A trim panel for the left side of a robotic mower, 50,000 a year. It takes the knocks from shrubs and borders, and we want to replace it alone when it is scuffed.

Datum: a point on the flat side of the skirt; u runs toward the rear, v upward. In front, at v = 45, the flat ends at u = −78, and the skirt curves away to the nose on a radius of about 38 mm. Below, the flat ends at v = −53, where the skirt steps out by 5.5 mm. The skirt is 2.5 mm thick. It has three 4.5 mm holes at (−42, 0), (62, 0) and (12, −28). Screws of 3.5 × 13 mm come through them from inside, and none may show outside.

The wheel arch, radius 104 mm, is centred at (200, −25), and the panel must stay clear of it. The wheels stand further out than the skirt, so the panel may rise 25 mm from the flat. It sees sun, rain and hosing.

The panel is a hollow ASA shell with a 2.8 mm wall: tough, weatherproof and cheap to send as a spare.

Its outline is 202 mm long and 130 mm high before the corners are rounded. The rear edge leans with the wheel arch and stays 8 mm clear of it. The face stands 16.5 mm off the skirt. Above a short upright edge of 4 mm the sides slope in by about 12 mm, so a branch slides over and does not hook behind it. For that the edge lies on the flat all round: at the upper front corner it reaches u = −77, 1 mm short of the flat's end. With that corner of the outline 22 mm further forward, at (−108, 68) instead of (−86, 68), the edge would reach u = −93, 15 mm past the end of the flat, and stand 38 − √(38² − 15²) = 3 mm off the skirt, where a branch can hook. A long scoop, 4.5 mm deep, breaks up the face.

Three bosses inside, 6.6 mm thick with 2.8 mm pilots, stand on the skirt over its holes. The screws reach 10.5 mm into them. The pilots end under the full wall, so nothing shows outside.

The bosses face the skirt and the scoop faces out, all along one direction of draw, so a plain two-part tool is enough.

The model, in build123d:

```python
"""Left panel."""

import math
from build123d import *

FINE_DRAFT = 0.6  # degrees, on bosses and bores
BOSS_D = 7.2
PILOT_D = 2.8
PANEL_BASE = [(-44, -53, 26), (72, -53, 26), (116, 77, 20), (-86, 68, 24)]  # in the side's flat, which ends ahead of the last corner's round: along, up, radius
PANEL_ROWS = [(0, 0, -1, 1), (4, 0.3, 0.4, 1), (15, 12, 0.9, 0.5), (16.5, 15, 1, 0.3)]  # height, inset; the inner crease's share of the wall in each
PANEL_WALL = 2.8
PANEL_SCOOP = [(-39, 26, 3), (85, 26, 3), (96, 60, 4), (-56, 55, 4)]
PANEL_SCOOP_FLOOR = [(-27, 32, 2), (77, 32, 2), (82, 46, 2), (-35, 43, 2)]
PANEL_SCOOP_DEPTH = 4.5
PANEL_SCREWS = [(-42, 0), (62, 0), (12, -28)]


def slope(degrees):
    return math.tan(math.radians(degrees))


def outline(corners, z=0, inset=0):
    """A smooth closed wire round corners (x, y, radius[, radius of the bowed side that follows]), anticlockwise."""
    points, count, arcs = [Vector(c[0], c[1], z) for c in corners], len(corners), []
    right = lambda v: Vector(v.Y, -v.X).normalized()
    for i, p in enumerate(points):
        a, b = right(p - points[i - 1]), right(points[(i + 1) % count] - p)
        turn, mitre = math.copysign(1, a.cross(b).Z), (a + b) / (1 + a.dot(b))
        r = turn * max(corners[i][2] - turn * inset, 0.4)
        arcs.append((p - mitre * (inset + r), r))
    sides = []
    for i, (c0, r0) in enumerate(arcs):
        (c1, r1), out = arcs[(i + 1) % count], right(points[(i + 1) % count] - points[i])
        if bow := (*corners[i], 0)[3]:
            bow, span = bow - inset, (c1 - c0).length
            along = ((bow - r0) ** 2 - (bow - r1) ** 2 + span**2) / (2 * span)
            centre = c0 + (c1 - c0) * (along / span) - right(c1 - c0) * math.sqrt((bow - r0) ** 2 - along**2)
            n0, n1 = (c0 - centre).normalized(), (c1 - centre).normalized()
            sides.append((n0, n1, Edge.make_three_point_arc(c0 + n0 * r0, centre + (n0 + n1).normalized() * bow, c1 + n1 * r1)))
        else:
            sides.append((out, out, Edge.make_line(c0 + out * r0, c1 + out * r1)))
    edges = []
    for i, (c, r) in enumerate(arcs):
        a, b = sides[i - 1][1], sides[i][0]
        edges += [Edge.make_three_point_arc(c + a * r, c + (a + b).normalized() * r, c + b * r), sides[i][2]]
    return Wire(edges)


def lofted(rows):
    """A solid with a crease at each row (corners, z, inset)."""
    return Solid.make_loft([outline(*row) for row in rows], ruled=True)


def post(at, d, z0, z1, draft=FINE_DRAFT):
    """A round boss or hole, d across at z0, narrowing by the draft toward z1."""
    base = Plane((at[0], at[1], z0), x_dir=(1, 0, 0), z_dir=(0, 0, z1 - z0))
    if not draft:
        return Solid.make_cylinder(d / 2, abs(z1 - z0), base)
    return Solid.make_cone(d / 2, d / 2 - abs(z1 - z0) * slope(draft), abs(z1 - z0), base)


def panel_form(inset=0):
    top = PANEL_ROWS[-1][0] - inset
    body = lofted([(PANEL_BASE, h - inset * abs(down), step + inset * inward) for h, step, down, inward in PANEL_ROWS])
    return body - lofted([(PANEL_SCOOP_FLOOR, top - PANEL_SCOOP_DEPTH, -0.3 * inset), (PANEL_SCOOP, top + 0.3, -0.3 * inset)])


with BuildPart() as panel:
    add(panel_form())
    add(panel_form(PANEL_WALL), mode=Mode.SUBTRACT)
    ceiling = PANEL_ROWS[-1][0] - PANEL_WALL
    add([post(at, BOSS_D - 0.6, 0, ceiling + 1, -FINE_DRAFT) for at in PANEL_SCREWS])
    add([post(at, PILOT_D, 0, ceiling) for at in PANEL_SCREWS], mode=Mode.SUBTRACT)

result = panel.part
```
